- Job: stands on a fixture table and carries the one fixed corner post of a chassis nest.
- Datum: the post's axis on the table, x along the table, y away from the operator.
- Table: 8 mm aluminium with M6 threads at (27, 0) and (0, −27).
- Post: 30 × 30 mm, standing 30 mm above the table, with M6 threads at (±9, 0) in its lower end, 15 mm deep.
- Room: the table's edge is at y = −43. A rail's end stop begins at y = 21.
- Load: 100 N sideways from any direction, 260 mm above the table, when a chassis is set down roughly.
- The post is fitted on the bench; the whole must then screw down from above.
- Dry hall, handled daily. 40 needed a year.

The end stop behind the post leaves no room for a foot that is even all round. I let it grow forward and to the side instead: 57 × 57 mm, reaching 37 mm on the two free sides and 20 mm on the others. It is milled from 6061 and anodised black.

The post is held from below by two M6 screws. Their counterbores are 20 mm deep, so 10 mm of metal stays under the heads and an M6 × 20 reaches 10 mm into the post. Two more screws go down into the table beside the post, where a key can reach them. Their heads are sunk 7 mm, and an M6 × 30 gets 7 mm of thread in the 8 mm top.

The push makes 100 N × 0.26 m = 26 N m. Tipping over one of the two edges that stand out, the farther screw lies 37 mm from that edge and takes about 0.7 kN, which is little for an M6.

The model, in CadQuery:

```python
"""Post foot."""

import cadquery as cq

CLEAR = {2.5: 2.9, 3: 3.4, 4: 4.5, 5: 5.5, 6: 6.6, 8: 9, 10: 11, 12: 13.5}
HEAD_D = {2.5: 4.5, 3: 5.5, 4: 7, 5: 8.5, 6: 10, 8: 13, 10: 16, 12: 18}  # ISO 4762

POST_HOLES = [(-9, 0), (9, 0)]

result = (
    cq.Workplane("XY")
    .box(57, 57, 30, centered=False)
    .translate((-20, -37, 0))
    .edges("|Z")
    .fillet(2)
    .faces(">Z")
    .workplane(origin=(0, 0, 0))
    .pushPoints([(27, 0), (0, -27)])
    .cboreHole(CLEAR[6], HEAD_D[6] + 1, 7)
    .faces("<Z")
    .workplane(origin=(0, 0, 0))
    .pushPoints(POST_HOLES)
    .cboreHole(CLEAR[6], HEAD_D[6] + 1, 20)
)
```
